- Return drum of a short belt conveyor.
- Belt: flat, 75 mm wide and 4.5 mm thick. It must run in the middle without edge guides. The drive drum at the other end is 75 mm in diameter.
- Datum: the middle of a fixed axle. The drum turns on two 6001 ball bearings (12 × 28 × 8 mm). The axle's shoulders locate their inner faces 60.55 mm apart, centred on the datum. Between them the axle is up to 22 mm in diameter.
- The conveyor's side plates are 82.55 mm apart, also centred.
- The belt pulls on the drum with up to 800 N, at about 93 rpm.
- Dry hall with cardboard dust.
- 120 a year.

A flat belt climbs toward the largest diameter, so the drum gets a crown. The middle 28.5 mm is cylindrical at 75 mm, to match the drive drum. From there each end tapers over 26 mm, by 0.6 mm on the radius.

The drum is 80.55 mm long, which leaves 1 mm to each side plate and almost 3 mm beside the belt.

I turn it from 6061 bar and anodise it against wear from dust. Each end has a bearing seat of 27.985 mm, a light press for the 28 mm ring. The seats are 10 mm deep, so the bearings sit 2 mm inside the faces. The bore between them is 24.5 mm, and its shoulders are 60.55 mm apart, the same as the axle's. The metal left round it is about 25 mm thick, far more than 800 N asks, but boring it out would only add machining.

CAD program (OpenSCAD, mm):

```openscad
// Idler drum. z runs along the axle from the inner face of one side plate; the datum, the axle's middle, is at z = 41.275.

$fn = 96;

// 6001 bearing, ISO 15: outside, width
seat = 28;
width = 8;
TIGHT = 0.015;
DRUM_D = 75;
BELT_BEAM = 82.55;
fall = 0.6;   // crown
long = 26;
edge = 1;     // lead-in chamfer

r = DRUM_D / 2;
start = 1;
end = BELT_BEAM - 1;
seat_r = (seat - TIGHT) / 2;
bore_r = (seat - 3.5) / 2;
shoulder = width + 3;
shoulder_edge = 0.4 * (seat_r - bore_r);

// Half section of the turned piece; every outer corner has a lead-in chamfer.
module stepped() {
    polygon([
        [r - edge, start],
        [r, start + edge],
        [r, end - edge],
        [r - edge, end],
        [seat_r + edge, end],
        [seat_r, end - edge],
        [seat_r, BELT_BEAM - shoulder],
        [bore_r + shoulder_edge, BELT_BEAM - shoulder],
        [bore_r, BELT_BEAM - shoulder - shoulder_edge],
        [bore_r, shoulder + shoulder_edge],
        [bore_r + shoulder_edge, shoulder],
        [seat_r, shoulder],
        [seat_r, start + edge],
        [seat_r + edge, start]
    ]);
}

// Half section of a drum; its crown keeps the belt in the middle.
module drum_section() {
    difference() {
        stepped();
        for (e = [[start, 1], [end, -1]])
            translate([r, e[0]])
                scale([1, e[1]])
                    polygon([[-fall, 0], [1, 0], [1, long], [0, long]]);
    }
}

rotate_extrude()
    drum_section();
```
